- Needed: 20,000 a year, one per servo motor, to close the rear over the encoder and let its lead in.
- Datum: rear face of the squeezed 0.4 mm gasket, z rearward, y up from the shaft's axis.
- Brake housing ahead: 80 mm square, with a round step of 72.6 mm that reaches z 1.6; four M3 threads, 6 mm deep, radius 42, at 59.5° and every 90°.
- Inside: a round 67 mm board at z 16 to 18, cut flat on top at y 27.5, and a loop of wires that reaches z 30.1.
- Lead enters from the top at z 7.1. Its ferrule has a 7 mm barrel and a flange of 9.5 x 0.6 mm that must lie flush. An outlet over it needs two M3 at ±9 mm.
- Keys for M6 screws pass along all four corners, 31.8 mm from the axis both ways; keep 5 mm round them free.
- Room to the rear: 50 mm. IP55, 100 °C.

The cover is a deep shell with a sealing rim, lugs and ribs, so it is die-cast in A380 with 0.6° of draft outside. The rim is cast 0.8 mm long and faced off, because the gasket needs a flat face.

The mouth is 73.1 mm across and finds the housing's step with 0.25 mm all round. The hollow is 30.6 mm deep, 0.5 mm more than the wires' loop, and the end wall is 3 mm thick. Corners are relieved to 25.2 mm from the axis for the keys.

The cover's screws seat at z 25, in notches open to the side, so M3 x 30 screws enter the housing by 4.6 mm. At the outlet's screws the wall is about 4.4 mm, too thin for blind M3 holes 5.5 mm deep. Two inner ribs thicken it there. The lead's hole is 7.2 mm, with a recess of 10 x 0.6 mm for the ferrule's flange.

The part in build123d (millimetres):

```python
"""Encoder cover."""

import math
from build123d import *

SIDE = 80
HALF = SIDE / 2
RELIEF, RELIEF_R, EDGE_R = 25.5, 8, 2  # corner reliefs: wall from the axis, root and edge radius
GASKET_AT = 155.5
BODY_END = 189.5
GASKET_GAP = 0.4
COVER_AT = GASKET_AT + GASKET_GAP
LUG_R = 42  # screws in the lugs beside the reliefs
TIE_ANGLE, COVER_ANGLE = 30.5, 59.5  # two opposite pinwheels
NOTCH_R = 3.9  # room for a screw head in a lug
M3_CLEAR = 3.4
PITCH = {2.5: 0.45, 3: 0.5, 4: 0.7}
DECK_D = 72.6
COVER_L, COVER_INSET, COVER_DRAFT, COVER_END_T = BODY_END - COVER_AT, 0.3, 0.6, 3
COVER_SEAT = 25  # the screws' notches start here
COVER_STOCK = 0.8  # on the rim that seals; it carries the gate and is faced off
OUTLET_SCREW_Y = 9
OUTLET_AT = 163
CLAMP_THREAD, CLAMP_DRILL = 4.7, 5.5  # blind, so no water follows the screws
STOP_FLANGE_T = 0.6
STOP_SEAT_D = 10
LEAD_HOLE = 7.2
BOTTOM = (Align.CENTER, Align.CENTER, Align.MIN)


def polar(radius, angle):
    return radius * math.cos(math.radians(angle)), radius * math.sin(math.radians(angle))


def around(radius, count, first=0):
    return [polar(radius, first + 360 * k / count) for k in range(count)]


TIES, COVER_SCREWS = around(LUG_R, 4, TIE_ANGLE), around(LUG_R, 4, COVER_ANGLE)


def outline(points, plane=Plane.XY):
    """A closed figure; a third number rounds that corner."""
    with BuildSketch(plane) as figure:
        with BuildLine():
            Polyline([p[:2] for p in points], close=True)
        make_face()
        for x, y, radius in (p for p in points if len(p) == 3):
            fillet(figure.vertices().sort_by_distance((x, y, 0))[0], radius)
    return figure.sketch


def section(points):
    """Half of a round piece, as (radius, z)."""
    return outline(points, Plane.XZ)


def quarter_turns(points):
    turned = []
    for _ in range(4):
        turned += points
        points = [(-p[1], p[0], *p[2:]) for p in points]
    return turned


def body_corners(inset=0):
    """The square with relieved corners that all sections of the housing share."""
    half, wall = HALF - inset, RELIEF - inset
    return quarter_turns([(half, wall, EDGE_R), (wall, wall, RELIEF_R), (wall, half, EDGE_R)])


def head_notches(angle, z):
    """Four notches for screw heads, each open to a side and to a relief."""
    x, y = polar(LUG_R, angle)
    corner = [(x - NOTCH_R, y - NOTCH_R, NOTCH_R - 0.2), (x + 9, y - NOTCH_R), (x + 9, y + 9), (x - NOTCH_R, y + 9)]
    corners = quarter_turns(corner)
    return [outline(corners[k:k + 4], Plane.XY.offset(z)).face() for k in range(0, 16, 4)]


def blind_thread(d, thread, drill):
    """A tapped hole from z = 0 downward, with its drill's point."""
    core = (d - PITCH[d]) / 2
    with BuildPart() as hole:
        revolve(section([(0, 0), (d / 2, 0), (d / 2, -thread), (core, -thread), (core, -drill), (0, -drill - 0.6 * core)]), Axis.Z)
    return hole.part


def clamp_holes(aside, top, z):
    """The two blind M3 for a cap or outlet, in a top face at that height."""
    return [Location((x, top, z), (-90, 0, 0)) * blind_thread(3, CLAMP_THREAD, CLAMP_DRILL) for x in (-aside, aside)]


def cover_side(station):
    return HALF - COVER_INSET - (station - COVER_AT) * math.tan(math.radians(COVER_DRAFT))


COVER_MOUTH = DECK_D / 2 + 0.25


def cover_casting():
    depth = COVER_L - COVER_END_T
    with BuildPart() as cover:
        extrude(outline(body_corners(COVER_INSET)), COVER_L, taper=COVER_DRAFT)
        fillet(cover.faces().sort_by(Axis.Z)[-1].edges(), 0.8)
        extrude(head_notches(COVER_ANGLE, COVER_SEAT), 10, dir=(0, 0, 1), taper=-1.5, mode=Mode.SUBTRACT)
        revolve(section([(0, 0), (COVER_MOUTH, 0), (COVER_MOUTH - 0.9, depth, 2), (0, depth)]), Axis.Z, mode=Mode.SUBTRACT)
        with BuildSketch(Plane.XY.offset(depth + 0.5)):  # ribs that take the outlet's screws
            with Locations((-OUTLET_SCREW_Y, 35), (OUTLET_SCREW_Y, 35)):
                RectangleRounded(7, 7.6, 2)
        extrude(amount=2 - depth, taper=1)
        with Locations(*TIES):  # cored lugs
            Cone(2.2, 1.6, 12, align=BOTTOM, mode=Mode.SUBTRACT)
        extrude(cover.faces().sort_by(Axis.Z)[0], COVER_STOCK, taper=-2)
    return cover.part


z = OUTLET_AT - COVER_AT
with BuildPart() as cover:
    add(cover_casting())
    split(bisect_by=Plane.XY)  # the gasket's face
    with Locations(*COVER_SCREWS):
        Hole(M3_CLEAR / 2)
    with BuildSketch(Plane.XZ.offset(-HALF)):  # under the outlet: the lead's hole and two M3
        with Locations((0, z)):
            Circle(LEAD_HOLE / 2)
    extrude(amount=9, mode=Mode.SUBTRACT)
    with BuildSketch(Plane.XZ.offset(STOP_FLANGE_T - cover_side(OUTLET_AT))):  # seat for the lead's stop
        with Locations((0, z)):
            Circle(STOP_SEAT_D / 2)
    extrude(amount=-2 * STOP_FLANGE_T, mode=Mode.SUBTRACT)
    add(clamp_holes(OUTLET_SCREW_Y, HALF - COVER_INSET, z), mode=Mode.SUBTRACT)

result = cover.part
```
